This part closes one end of a cylinder's carriage and holds a sprung wiper that lays a steel cover band back on the barrel. Heights are from the barrel's top; lengths from the yoke's end face.

- Yoke: 35 mm wide, from 0.8 to 13 mm high, with a 17 mm gap between its rails. Two M3 threads in its end face, 13 mm each side, 9 mm high, for countersunk screws.
- Top plate, 2 mm thick, on the yoke: held here by an M4 x 8 countersunk screw, 4.5 mm inside the end face.
- Wiper, under that screw: stem 8.3 mm across, on a pad whose top is 1.9 mm high. A 6 mm spring bears against this part 7.5 mm high, with about 2 N.
- Outward room: 3 mm, up to a fixed block, with the carriage's 1.5 mm rubber bumper squashed flat at the end of the stroke.
- Two per carriage, 6,000 a year; clean room.

The forces are small, but three things must line up: plate screw, wiper and yoke. One solid piece does that, milled from 6061-T6 bar in three set-ups and anodised.

A plate 2.5 mm thick covers the yoke's end within the 3 mm of room. It takes the two M3 heads in countersinks, so nothing stands out towards the block.

A tongue reaches 10 mm in between the rails. It is 12.4 mm wide with 2.2 mm radii at its root; they end 8.4 mm from the middle, just inside the rails at 8.5, so the plate sits flat on the yoke.

From below, an 8.5 mm bore guides the wiper's stem with 0.1 mm a side and gives the spring its seat. The M4 thread runs down into the same bore, with 5.5 mm of metal. A 5.2 mm countersink on top clears the screw's head, which is deeper than the 2 mm plate. The tongue's underside stays 1.1 mm above the pad, so the wiper can rise.

The model, in FreeCAD:

```python
"""End piece. y runs outward from the carriage's middle, 56 mm inside the yoke's end face; z runs up from the bore's axis, 18.5 mm below the barrel's top."""

import FreeCAD as App
import Part
from FreeCAD import Vector

CLEAR = {2.5: 2.9, 3: 3.4, 4: 4.5, 5: 5.5}  # ISO 273 clearance holes
SINK = {3: 6.8, 4: 9}  # countersinks for ISO 10642 heads
CARRIAGE_L, CARRIAGE_W, UNDER, DECK = 117, 35, 19.3, 31.5
END_T = 2.5
YOKE_L = CARRIAGE_L - 2 * END_T
TOP_SCREW_Y = 51.5
END_SCREW_X = 13
END_SCREW_Z = 27.5
TOP_SINK = 5.2
RAIL_GAP = 17
TONGUE_W, TONGUE_R, TONGUE_END, TONGUE_UNDER, CUP_BORE, CUP_TOP = 12.4, 2.2, 46, 21.5, 8.5, 26


def both(half):
    """A closed outline from its right half."""
    return half + [(-x, z) for x, z in reversed(half)]


def csk_hole(diameter, sink, depth, point, direction):
    """A hole with a 90 degree countersink, going from point along direction."""
    hole = Part.makeCylinder(diameter / 2, depth, point, direction)
    return hole.fuse(Part.makeCone(sink / 2, 0, sink / 2, point, direction))


END_HALF = [(TONGUE_W / 2, TONGUE_END), (TONGUE_W / 2, YOKE_L / 2), (CARRIAGE_W / 2, YOKE_L / 2), (CARRIAGE_W / 2, CARRIAGE_L / 2)]

points = [Vector(x, y, UNDER) for x, y in both(END_HALF)]
end = Part.Face(Part.makePolygon(points + points[:1])).extrude(Vector(0, 0, DECK - UNDER))
tongue_edges = [e for e in end.Edges if e.BoundBox.ZLength > 1 and abs(e.CenterOfMass.x) < RAIL_GAP / 2]
end = end.makeFillet(TONGUE_R, tongue_edges)

below_tongue = Part.makeBox(CARRIAGE_W, YOKE_L, DECK, Vector(-CARRIAGE_W / 2, -YOKE_L / 2, TONGUE_UNDER - DECK))
cup = Part.makeCylinder(CUP_BORE / 2, CUP_TOP - TONGUE_UNDER, Vector(0, TOP_SCREW_Y, TONGUE_UNDER))

end = end.cut(below_tongue)
end = end.cut(csk_hole(4, TOP_SINK, DECK - TONGUE_UNDER, Vector(0, TOP_SCREW_Y, DECK), Vector(0, 0, -1)))
end = end.cut(cup)
for x in (-END_SCREW_X, END_SCREW_X):
    end = end.cut(csk_hole(CLEAR[3], SINK[3], END_T, Vector(x, CARRIAGE_L / 2, END_SCREW_Z), Vector(0, -1, 0)))

result = end.removeSplitter()
Part.show(result)
```
